At each arm's end a drone has a split pod with a motor above and one below. This is the upper half; 240 a year. Datum: rotor axis, x outward, z above the ground.

- The lower half meets it at z = 181. It slides in from the outer side, its spigot through this half's collar, and carries the two 3 mm drains on down from x = 0, y = ±17.5. Two M2.5 screws come up through that half at x = -43.5, y = ±9.7.
- The motor stands at z = 200.5: base 40 mm across, turning bell 44.5 mm across from z = 207 up. A metal seat is bonded under the floor; its 25 mm square boss, 2.5 mm high, reaches through to the motor.
- Motor wires leave at x = -17 with a 5.4 × 12 mm plug on, and run to the arm. A foam seal 2 mm thick, slit for the wires, is then pressed into their slot.
- The arm ends at x = -29.5. It is 31 × 45 mm outside with 6 mm corners, and its bore is 27 × 41.8 mm, both centred at z = 182.5, with M3 screws from both sides at x = -35.5, z = 191.5.
- A light window, 21 × 42 mm, centred at z = 179, faces outward.
- Load: 21 N upward and 0.52 N m.
- Rain falls into the motor and must not reach the wiring.

Cup, spigot, cable way and drains in one piece are a natural job for sintered PA12. It is built with the rotor axis upright, so the motor cup comes out round.

The barrel is 43 mm across with a 2.2 mm wall. It flares to a 46.6 mm collar round the motor's base and stops at z = 206.5, half a millimetre below the turning bell. The floor is 2.2 mm, 0.3 mm less than the metal boss, so the motor's screws clamp metal and not nylon that creeps.

Water in the cup leaves through two 3 mm tubes, which run down inside ribs past the wiring. An 8 × 13 mm slot lets the motor's plug through. It opens in the cup's floor, so the foam seal must be in it before the aircraft meets rain.

Toward the arm, the arm's outline runs on as a collar and blends into the barrel. Inside it a spigot enters the bore for 24 mm with 0.15 mm of play a side. At the arm's end 21 N × 29.5 mm makes 0.62 N m, under 1 MPa. Threaded inserts take the screws from the sides and from below.

CAD program (CadQuery, mm):

```python
"""Pod upper half."""

import math
import cadquery as cq


def mirrored(x, y):
    return [(-x, y), (x, y)]


INSERT_LENGTH = {2: 3, 2.5: 4, 3: 4, 4: 8, 8: 12}
TIP_ROOM = {2.5: 2, 3: 3, 4: 2}  # behind an insert, for the screw's tip
GAP = 0.15  # each side of a sintered piece that slides over another
DRAIN_D = 3
TRACK, WHEELBASE = 600, 500
REACH = math.hypot(TRACK, WHEELBASE) / 2
ROTOR_BASE, ROTOR_SKIRT = 40, 6.5
POD_SEAM, POD_R, POD_WALL, POD_FLOOR = 181, 21.5, 2.2, 2.5
MOTOR_Z = {"upper": 200.5, "lower": 159.5}  # mounting faces
CUP_R = ROTOR_BASE / 2 + 0.3
COLLAR_R, COLLAR_FLARE, COLLAR_TOP = 23.3, (199, 203.5), 206.5
SKIRT_R, SKIRT_FLARE, SKIRT_BORE = 24.2, (166, 158), 22.9
SKIRT_CUT = ((12.5, 152), (6.5, 141))  # the slanting cut on the lower half's skirt; only its lower end, z = 141, is used here
SEAT_BOSS = (25, 4)
SEAT_PROUD = 0.3  # the seat stands above the nylon by more than the nylon strays
LEAD_SLOT = (8, 13)
LEAD_SLOT_X = -15.5
POD_DRAINS, POD_DRAIN_WALL = [(0, -17.5), (0, 17.5)], 1.2  # two tubes lead the rain from the upper motor's cup down past the pod's inside
TONGUE, TONGUE_BORE, TONGUE_MOUTH = 24, (12, 26), (17, 8)  # the pod's spigot in the arm, its cable way, and the width and length of that way's flare
TIE_X = 347
TIE_Y = 9.7
COLLAR_BLEND, COLLAR_END = 2.5, -17  # beside the lower half the collar stops short of the barrel on a blunt edge
LENS_Z, LENS_SIZE, LENS_R, BEZEL = 179, (21, 42, 2.5), (22.5, 24.5), 1.4
LENS_SEAL = (1, 0.7)  # the lens is bonded to the lower half and lies on foam tape in the upper: thickness and gap
LIGHT_X, LIGHT_BACK, LIGHT_SIZE, LIGHT_SCREWS, LIGHT_PLUG = 18.5, 15, (14, 32, 1), mirrored(3.5, -12), 8  # light board
ARM_TIP = 361
ARM_R = 6
TIP_W, TIP_H, TIP_Z = 31, 45, 182.5
ARM_SIDE = 2
ARM_FLANGE = 1.6
ARM_INNER_R = 4
TIP_SCREWS = [(355, 174), (355, 191.5)]

POD_END = ARM_TIP - REACH
POD_INSERTS = [(x - REACH, z) for x, z in TIP_SCREWS]
POD_TIES = [(TIE_X - REACH, side * TIE_Y) for side in (-1, 1)]


def rounded_rect(width, height, corner):
    return cq.Sketch().rect(width, height).vertices().fillet(corner)


def below(z):
    """Everything under a height."""
    return cq.Workplane("XY", origin=(0, 0, z)).rect(200, 200).extrude(-200)


def turned(profile):
    """A solid of revolution about z from (radius, z) points."""
    return cq.Workplane("XZ").polyline(profile).close().revolve(360, (0, 0, 0), (0, 1, 0))


def arm_section(hollow=False, inset=0.0):
    """The arm's outline at its tip, or that of its bore."""
    side, flange, corner = (ARM_SIDE + inset, ARM_FLANGE + inset, ARM_INNER_R - inset) if hollow else (0, 0, ARM_R)
    return rounded_rect(TIP_W - 2 * side, TIP_H - 2 * flange, corner)


def lens_patch(grow, radii):
    """The navigation light's outline, grown all round, between two radii of the pod."""
    ring = (
        cq.Workplane("XY", origin=(0, 0, LENS_Z))
        .circle(radii[1])
        .circle(radii[0])
        .extrude(LENS_SIZE[1], both=True)
    )
    return (
        cq.Workplane("YZ", origin=(0, 0, LENS_Z))
        .placeSketch(rounded_rect(LENS_SIZE[0] + 2 * grow, LENS_SIZE[1] + 2 * grow, LENS_SIZE[2] + grow))
        .extrude(2 * POD_R)
        .intersect(ring)
    )


def barrel(grow=0.0):
    return turned([(0, SKIRT_CUT[1][1]), (SKIRT_R + grow, SKIRT_CUT[1][1]), (SKIRT_R + grow, SKIRT_FLARE[1] + grow), (POD_R + grow, SKIRT_FLARE[0] + grow),
                   (POD_R + grow, COLLAR_FLARE[0]), (COLLAR_R + grow, COLLAR_FLARE[1]), (COLLAR_R + grow, COLLAR_TOP), (0, COLLAR_TOP)])


def tongue(inset):
    return (
        cq.Workplane("YZ", origin=(POD_END - TONGUE, 0, TIP_Z))
        .placeSketch(arm_section(True, inset))
        .extrude(TONGUE - POD_END - POD_R / 2)
        .faces("<X")
        .edges()
        .chamfer(0.8)
    )


def pod_cavities():
    """All that is cut from both halves of a pod."""
    floors = MOTOR_Z["lower"] + POD_FLOOR, MOTOR_Z["upper"] - POD_FLOOR
    room_height = floors[1] - floors[0]
    motor_gap = MOTOR_Z["upper"] - MOTOR_Z["lower"]

    room = cq.Workplane("XY", origin=(0, 0, floors[0])).circle(POD_R - POD_WALL).extrude(room_height)
    room = room.cut(cq.Workplane("YZ", origin=(LIGHT_BACK, 0, LENS_Z)).rect(4 * POD_R, 2 * TIP_H).extrude(POD_R))
    # the drains run in two ribs
    rib_width = DRAIN_D + 2 * POD_DRAIN_WALL
    for x, y in POD_DRAINS:
        rib = (
            cq.Workplane("XY", origin=(x, math.copysign(POD_R, y), floors[0]))
            .slot2D(2 * (POD_R - abs(y)) + rib_width, rib_width, 90)
            .extrude(room_height)
        )
        room = room.cut(rib)

    seat = cq.Workplane("XY", origin=(0, 0, MOTOR_Z["lower"]))
    room = (
        room
        .union(seat.placeSketch(rounded_rect(SEAT_BOSS[0] + 2 * GAP, SEAT_BOSS[0] + 2 * GAP, SEAT_BOSS[1])).extrude(motor_gap))
        .union(
            cq.Workplane("XY", origin=(LEAD_SLOT_X, 0, MOTOR_Z["lower"]))
            .placeSketch(rounded_rect(*LEAD_SLOT, 2))
            .extrude(motor_gap)
        )
        .union(
            cq.Workplane("XY", origin=(0, 0, MOTOR_Z["lower"]))
            .pushPoints(POD_DRAINS)
            .circle(DRAIN_D / 2)
            .extrude(motor_gap)
        )
        .union(cq.Workplane("XY", origin=(0, 0, MOTOR_Z["upper"] - SEAT_PROUD)).circle(CUP_R).extrude(20))
        .union(cq.Workplane("XY", origin=(0, 0, MOTOR_Z["lower"] + SEAT_PROUD)).circle(CUP_R).extrude(-20))
        .union(cq.Workplane("XY", origin=(0, 0, MOTOR_Z["lower"] - ROTOR_SKIRT + 0.5)).circle(SKIRT_BORE).extrude(-20))
    )

    # cable way
    way_start = (POD_END - TONGUE, 0, floors[1] - 0.5 - TONGUE_BORE[1] / 2)
    way = cq.Workplane("YZ", origin=way_start).placeSketch(rounded_rect(*TONGUE_BORE, 3)).extrude(TONGUE - POD_END)
    mouth = (
        cq.Workplane("YZ", origin=way_start)
        .placeSketch(
            rounded_rect(TONGUE_MOUTH[0], TONGUE_BORE[1], 3),
            rounded_rect(*TONGUE_BORE, 3).moved(cq.Location(cq.Vector(0, 0, TONGUE_MOUTH[1]))),
        )
        .loft()
    )
    room = room.union(way).union(mouth)

    light_place = (LIGHT_X, 0, LENS_Z + 1)
    room = (
        room
        .union(cq.Workplane("YZ", origin=light_place).rect(LIGHT_SIZE[0] + 2, LIGHT_SIZE[1] + 2).extrude(10))
        .union(cq.Workplane("YZ", origin=light_place).rect(LIGHT_PLUG, LIGHT_PLUG).extrude(5, both=True))
        .union(cq.Workplane("YZ", origin=light_place).pushPoints(LIGHT_SCREWS).circle(3 / 2).extrude(5, both=True))  # for M2 inserts
        .union(lens_patch(GAP, (LENS_R[0], 30)))
    )

    # open to the cable way; the screws end 1.5 mm short of it
    inserts = (
        cq.Workplane("XZ")
        .pushPoints(POD_INSERTS)
        .circle(2)
        .extrude(TIP_W / 2 - ARM_SIDE - GAP, both=True)
    )
    return room.union(inserts)


def pod_body():
    return barrel().union(lens_patch(BEZEL, (POD_R - 1, LENS_R[1] - 0.1))).union(tongue(GAP))


# the arm's section runs on and blends into the barrel; the lower half's tongue slides through it
collar = (
    cq.Workplane("YZ", origin=(POD_END, 0, TIP_Z))
    .placeSketch(arm_section())
    .extrude(-POD_END)
    .union(cq.Workplane("XY", origin=(0, 0, TIP_Z)).circle(POD_R).extrude(TIP_H, both=True))
    .edges(
        cq.selectors.BoxSelector(
            (POD_END + 1, -TIP_W, TIP_Z - TIP_H + 1),
            (-1, TIP_W, TIP_Z + TIP_H - 1),
            boundingbox=True,
        )
    )
    .fillet(COLLAR_BLEND)
    .intersect(below(COLLAR_TOP))
    .cut(cq.Workplane("XY").circle(POD_R - POD_WALL / 2).extrude(2 * TIP_Z))
)
lower_half_room = (
    barrel(2 * GAP)
    .union(tongue(-GAP))
    .union(
        cq.Workplane("XY", origin=(COLLAR_END, 0, POD_SEAM))
        .box(2 * POD_R, 2 * POD_R, TIP_H, centered=(False, True, True))
    )
    .intersect(below(POD_SEAM))
)
collar = collar.cut(lower_half_room)

tie_holes = (
    cq.Workplane("XY", origin=(0, 0, POD_SEAM))
    .pushPoints(POD_TIES)
    .circle((2.5 + 1) / 2)
    .extrude(INSERT_LENGTH[2.5] + TIP_ROOM[2.5])
)

pod = (
    pod_body()
    .cut(below(POD_SEAM))
    .union(collar)
    .cut(pod_cavities())
    .cut(lens_patch(GAP, (LENS_R[0] - LENS_SEAL[1], 30)))
    .cut(tie_holes)
)

result = pod
```
